A robot's tool joint must have no play between its pinion and large gear. The large gear is split in two rows, and this is the sprung row. Heights run from the hub's lip.

- Pinion: 17 teeth, module 1, 20°, axis 52 mm away.
- Fixed row: 87 teeth, starting at 5.2 mm height.
- Hub: 71.96 mm diameter. The ring must turn freely on it, between lip and fixed row.
- Four coil springs at 90°, lying along the turning direction, centred 35.7 mm from the axis: 5 mm diameter, 13 mm free, 10 mm fitted, 53 N each. They lie half in the hub and half in this ring, and push the two apart.
- From rest, with both rows in line, the ring is wound up by one tooth, 4.1°.
- Room: 93 mm diameter; greased.
- The joint reverses constantly; wear must stay small.
- One per robot, 400 a year.

To run beside the fixed row on the same pinion, the ring needs the same 87 teeth of module 1. Its width is 5 mm, which leaves 0.2 mm of side play to float.

The springs press it against the pinion with 4 × 53 × 35.7 / 43.5 = 174 N. That is light for the teeth, but it never stops, so wear decides the material: 16MnCr5, hobbed and case hardened. The 72 mm bore is ground after hardening and has 0.04 mm of play on the hub.

Four notches in the bore take the outer halves of the springs. Each is 12.5 mm long: 10 mm for the fitted spring and 2.5 mm for winding up. The spring bears on one end only. Round reliefs in the corners let the cutter leave square ends. At the deepest relief 2.2 mm of steel remain below the tooth roots.

The notches run through the full width, so they are cut straight across after turning from tube.

The model, in FreeCAD:

```python
"""J6 gear ring. The face of the hub's lip, from which heights run, is at z = 81."""

import math
import FreeCAD as App
import Part
from FreeCAD import Vector

LEAD = 0.5  # lead-in chamfer of seats
Z = Vector(0, 0, 1)
J6_MODULE = 1
J6_WHEEL = 87
J6_GEAR_W = 10
J6_GEAR_AT = 81
J6_BACKLASH = 0.05
SPRING_D = 5
SPRING_L = 10
SPRINGS, SPRING_R, SPRING_WIND, NOTCH_RELIEF = 4, 35.7, 2.5, 2.4  # together 7.5 N m, over J6's rated torque; the ring is wound up against them by one tooth, less the mesh's play


def polar(r, angle):
    return Vector(r * math.cos(math.radians(angle)), r * math.sin(math.radians(angle)), 0)


def arc(a, b, c):
    return Part.Arc(a, b, c).toShape()


def gear_outline(module, teeth, play):
    """Involute teeth of 20 degrees, one of them on x."""
    pitch = module * teeth / 2
    tip, root = pitch + module, pitch - 1.25 * module
    middle = (root + tip) / 2 - 0.1 * module

    def at(r, side, k):
        return polar(r, 360 * k / teeth + side * tooth_angle(r, pitch, module, play))

    edges = []
    for k in range(teeth):
        edges.append(arc(at(root, -1, k), at(middle, -1, k), at(tip, -1, k)))
        edges.append(arc(at(tip, -1, k), at(tip, 0, k), at(tip, 1, k)))
        edges.append(arc(at(tip, 1, k), at(middle, 1, k), at(root, 1, k)))
        edges.append(arc(at(root, 1, k), polar(root, 360 * (k + 0.5) / teeth), at(root, -1, (k + 1) % teeth)))
    return Part.Face(Part.Wire(edges))


def tooth_angle(r, pitch, module, play):
    """Half a tooth's width at radius r, in degrees."""
    base = pitch * math.cos(math.radians(20))

    def involute(radius):
        a = math.acos(base / max(radius, base))
        return math.tan(a) - a

    return math.degrees((math.pi * module / 2 - play) / (2 * pitch) + involute(pitch) - involute(r))


GEAR_TIP = J6_MODULE * (J6_WHEEL + 2)
RING_TEETH = (J6_GEAR_AT, J6_GEAR_AT + J6_GEAR_W / 2)
GEAR_SPIGOT = 72
CHAMFER = 0.3
OVER = 1  # how far cutters and blanks run past the ring


def ring_blank():
    """The ring without teeth; its outer chamfers run on past the tips."""
    bore, tip = GEAR_SPIGOT / 2, GEAR_TIP / 2
    z0, z1 = RING_TEETH
    profile = [
        (bore + LEAD, z0),
        (tip - CHAMFER, z0),
        (tip + OVER, z0 + CHAMFER + OVER),
        (tip + OVER, z1 - CHAMFER - OVER),
        (tip - CHAMFER, z1),
        (bore + CHAMFER, z1),
        (bore, z1 - CHAMFER),
        (bore, z0 + LEAD),
    ]
    points = [Vector(r, 0, z) for r, z in profile]
    face = Part.Face(Part.makePolygon(points + points[:1]))
    # the seam lies in a gap between teeth
    face.rotate(Vector(0, 0, 0), Z, 180 / J6_WHEEL)
    return face.revolve(Vector(0, 0, 0), Z, 360)


def spring_notch():
    """The notch on +x in the ring. The spring bears on one end of it, and the cutter runs on past its corners."""
    floor, mouth, r = SPRING_R + SPRING_D / 2 + 0.1, SPRING_R - SPRING_D / 2, NOTCH_RELIEF / 2
    y0, y1 = -SPRING_L / 2, SPRING_L / 2 + SPRING_WIND
    z = RING_TEETH[0] - OVER
    a, b = Vector(mouth, y0, z), Vector(floor, y0, z)
    c, d = Vector(floor, y0 + 2 * r, z), Vector(floor, y1 - 2 * r, z)
    e, f = Vector(floor, y1, z), Vector(mouth, y1, z)
    wire = Part.Wire([
        Part.makeLine(a, b),
        arc(b, Vector(floor + r, y0 + r, z), c),
        Part.makeLine(c, d),
        arc(d, Vector(floor + r, y1 - r, z), e),
        Part.makeLine(e, f),
        Part.makeLine(f, a),
    ])
    return Part.Face(wire).extrude(Z * (RING_TEETH[1] - RING_TEETH[0] + 2 * OVER))


teeth = gear_outline(J6_MODULE, J6_WHEEL, J6_BACKLASH)
teeth.translate(Z * (RING_TEETH[0] - OVER))
teeth = teeth.extrude(Z * (RING_TEETH[1] - RING_TEETH[0] + 2 * OVER))
gear = ring_blank().common(teeth)

notch = spring_notch()
for k in range(SPRINGS):
    gear = gear.cut(notch.rotated(Vector(0, 0, 0), Z, 360 * k / SPRINGS))

result = gear
Part.show(result)
```
